A detector column, 28 mm wide and 282 mm tall, hangs on the front of a carriage in a water scanner. This part joins them and must let the fitter set the column upright by half a degree each way.

The column's flat back stands 6 mm in front of the carriage. Measured from the column's middle and the carriage's underside, the carriage front offers M4 threads at x ±25, z 8.5 and M3 threads at x ±19.5, z 20. The column's back has a 10 mm thick web, 17 mm wide, that can be drilled. Once the column is on, a driver reaches the carriage's threads only from the front, beside it.

The column and what it carries weigh about 10 N, with a 0.2 kg detector 130 mm ahead of the plate. Fresh water, no magnetic material. Forty a year are needed.

The 6 mm gap sets the thickness. The plate is 72 x 27 mm, milled from aluminium 6061-T6.

It goes on the column first, with four M4 screws countersunk from the back so that the plate lies flat on the carriage. They sit at x ±5.5, inside the web.

Then it is screwed to the carriage from the front. The M4 screws pass slots 4.5 mm high, and the M3 screws pass 3.4 mm holes. The play of 0.25 mm at x ±25 allows 0.25 / 25 = 0.57°, and the M3 holes allow about the same. The recesses round the M4 heads must not allow less. The button heads are 7.6 mm across, so recesses 8 mm high would leave 0.2 mm, and 0.2 / 25 = 0.46° misses the half degree by 0.04°. The recesses are therefore 8.5 mm high, which leaves 0.45 mm, and the slots set the limit, at 0.57°.

The slots are 11.5 mm long, though the round holes limit the sideways shift to 0.2 mm. Recesses 2.5 mm deep sink the M4 heads and leave 3.5 mm of plate under them.

CAD program (FreeCAD, mm):

```python
"""Column mount. The play round its screws lets the column be set upright. The carriage's underside is at z = 60, and its front at y = -2."""

import FreeCAD as App
import Part
from FreeCAD import Vector

BACK = Vector(0, 1, 0)
FRONT = Vector(0, -1, 0)
CLEAR = {2: 2.4, 2.5: 2.9, 3: 3.4, 4: 4.5, 5: 5.5}
CAR_W = 72
CAR_Y = (-2, 106)
COLUMN_Y = (-38, -8)
MOUNT_Z, MOUNT_SLOTS, MOUNT_LOCKS, MOUNT_RECESS = (61, 88), [(-25, 68.5), (25, 68.5)], [(-19.5, 80), (19.5, 80)], (15.5, 8.5, 2.5)
COLUMN_SCREWS = [(x, z) for x in (-5.5, 5.5) for z in (67, 82)]


def block(x, y, z):
    return Part.makeBox(x[1] - x[0], y[1] - y[0], z[1] - z[0], Vector(x[0], y[0], z[0]))


def about(middle, size):
    return middle - size / 2, middle + size / 2


def on_y(y, points):
    return [Vector(x, y, z) for x, z in points]


def slotted(points, way, length, width, depth):
    """A slot at each point, long in x and sunk along way."""
    r = width / 2
    a = length / 2 - r
    outline = Part.Wire([
        Part.LineSegment(Vector(-a, 0, -r), Vector(a, 0, -r)).toShape(),
        Part.Arc(Vector(a, 0, -r), Vector(a + r, 0, 0), Vector(a, 0, r)).toShape(),
        Part.LineSegment(Vector(a, 0, r), Vector(-a, 0, r)).toShape(),
        Part.Arc(Vector(-a, 0, r), Vector(-a - r, 0, 0), Vector(-a, 0, -r)).toShape(),
    ])
    slot = Part.Face(outline).extrude(way * depth)
    return [slot.translated(p) for p in points]


def drilled(points, way, d, depth):
    return [Part.makeCylinder(d / 2, depth, p, way) for p in points]


def coned(points, way, mouth, d):
    return [Part.makeCone(mouth / 2, d / 2, (mouth - d) / 2, p, way) for p in points]


def countersunk(points, way, size, depth):
    return drilled(points, way, CLEAR[size], depth) + coned(points, way, 2.24 * size + 0.1, CLEAR[size])


thick = CAR_Y[0] - COLUMN_Y[1]
plate = block(about(0, CAR_W), (COLUMN_Y[1], CAR_Y[0]), MOUNT_Z)

cuts = slotted(on_y(COLUMN_Y[1], MOUNT_SLOTS), BACK, *MOUNT_RECESS)
cuts += slotted(on_y(COLUMN_Y[1], MOUNT_SLOTS), BACK, MOUNT_RECESS[0] - MOUNT_RECESS[1] + CLEAR[4], CLEAR[4], thick)
cuts += drilled(on_y(COLUMN_Y[1], MOUNT_LOCKS), BACK, CLEAR[3], thick)
cuts += countersunk(on_y(CAR_Y[0], COLUMN_SCREWS), FRONT, 4, thick)
for tool in cuts:
    plate = plate.cut(tool)

result = plate
Part.show(result)
```
